To focus a laser cutter, the user slides the lens up or down by 22 mm. Design the tube that carries the lens holder and makes this movement; 40 a year.

Heights are from the top face of the lens holder. The holder has an M22 x 1 thread, 6.5 mm deep. In it lies a 20 mm lens under an O-ring of 1.5 mm cord, which your part must press down to 1.2 mm. The top of the pressed ring is 7.8 mm below the datum.

The tube slides in a barrel with a 21 mm bore. At the lowest setting the barrel's mouth is 30 mm above the datum and the end of its bore 88 mm above. An M3 thumb screw points at the axis, 36 mm up at that setting. It locks the tube and must also end its travel at both ends, so that the tube can't fall out. The beam needs 14 mm clear.

The O-ring's squeeze shouldn't depend on how hard someone tightens the holder. A 24 mm flange therefore seats metal to metal on the holder's top face. Below it, the M22 x 1 thread ends in a plain 19.6 mm nose that reaches exactly 7.8 mm down, which leaves the ring its 1.2 mm.

Above the flange the tube is 20.92 mm in diameter, for 0.08 mm of play in the barrel. It ends 64 mm up. After the full 22 mm of lift it still stops 2 mm short of the end of the bore.

The thumb screw bears on a milled flat about 1 mm deep. The flat is 25 mm long, so a 3 mm screw can travel 22 mm before it meets a step. It also keeps the tube from turning, and scratches stay below the sliding surface. Some 2.4 mm of wall remains behind it. The step is only 1.06 mm high and the screw backs off 0.5 mm a turn, so after about two turns the tube can drop out. Half a turn frees it to slide; the user must be told never to loosen the screw by more than one.

The tube is turned from 6061-T6 at both ends, milled once and anodised.

CAD program (FreeCAD, mm):

```python
"""Lens tube."""

import FreeCAD as App
import Part
from FreeCAD import Vector

CELL = 20
HALF = CELL / 2
RING_THREAD = 22
RING_NOSE_D = 19.6
BEAM_BORE = 14
BARREL_Z0 = 232
BARREL_COLLAR_H = 12
BARREL_BORE = 21
RELIEF_W, RELIEF_DEEP = 2, 0.75
THUMB_Z = BARREL_Z0 + BARREL_COLLAR_H / 2
FOCUS_RANGE = [0, 22]
LENS_TUBE_D, LENS_TUBE_TOP, LENS_FLANGE_D, LENS_FLANGE_H, FLAT_R = BARREL_BORE - 0.08, 266, 24, 2, 9.4
FLAT_Z0, FLAT_Z1 = THUMB_Z - FOCUS_RANGE[1] - 1.5, THUMB_Z - FOCUS_RANGE[0] + 1.5
CELL_Z1 = 202
LENS_T = 2
LENS_Z = 191
O_RING_FITTED = 1.2


def block(xs, ys, zs):
    return Part.makeBox(abs(xs[1] - xs[0]), abs(ys[1] - ys[0]), abs(zs[1] - zs[0]), Vector(min(xs), min(ys), min(zs)))


def turned(points):
    """Revolves an outline of (diameter, z) about z."""
    outline = [Vector(d / 2, 0, z) for d, z in points]
    face = Part.Face(Part.makePolygon(outline + outline[:1]))
    return face.revolve(Vector(0, 0, 0), Vector(0, 0, 1), 360)


def relief(d, z):
    """The groove in which a fine thread ends, from z upward."""
    return turned([(d - 2 * RELIEF_DEEP, z), (d + 0.2, z), (d + 0.2, z + RELIEF_W), (d - 2 * RELIEF_DEEP, z + RELIEF_W)])


LENS_NOSE = LENS_Z + LENS_T + O_RING_FITTED - CELL_Z1  # the lens tube's origin is its seat on the lens holder's top face, which lies at CELL_Z1 in the machine
LENS_TUBE_THREAD_L = 6
LENS_TUBE_LOWER = [(RING_NOSE_D - 0.6, LENS_NOSE), (RING_NOSE_D, LENS_NOSE + 0.3), (RING_NOSE_D, -LENS_TUBE_THREAD_L), (RING_THREAD - 1.2, -LENS_TUBE_THREAD_L),
                   (RING_THREAD, 0.6 - LENS_TUBE_THREAD_L), (RING_THREAD, 0), (LENS_FLANGE_D, 0)]
LENS_TUBE_UPPER = [(LENS_TUBE_D - 1, LENS_TUBE_TOP - CELL_Z1), (LENS_TUBE_D, LENS_TUBE_TOP - CELL_Z1 - 0.5), (LENS_TUBE_D, LENS_FLANGE_H), (LENS_FLANGE_D, LENS_FLANGE_H)]

tube = turned([(BEAM_BORE, LENS_NOSE)] + LENS_TUBE_LOWER + LENS_TUBE_UPPER[::-1] + [(BEAM_BORE, LENS_TUBE_TOP - CELL_Z1)])
tube = tube.cut(relief(RING_THREAD, -RELIEF_W))
tube = tube.cut(block((FLAT_R, LENS_TUBE_D), (-HALF, HALF), (FLAT_Z0 - CELL_Z1, FLAT_Z1 - CELL_Z1)))  # the thumb screw's flat ends the focus travel

result = tube.removeSplitter()
Part.show(result)
```
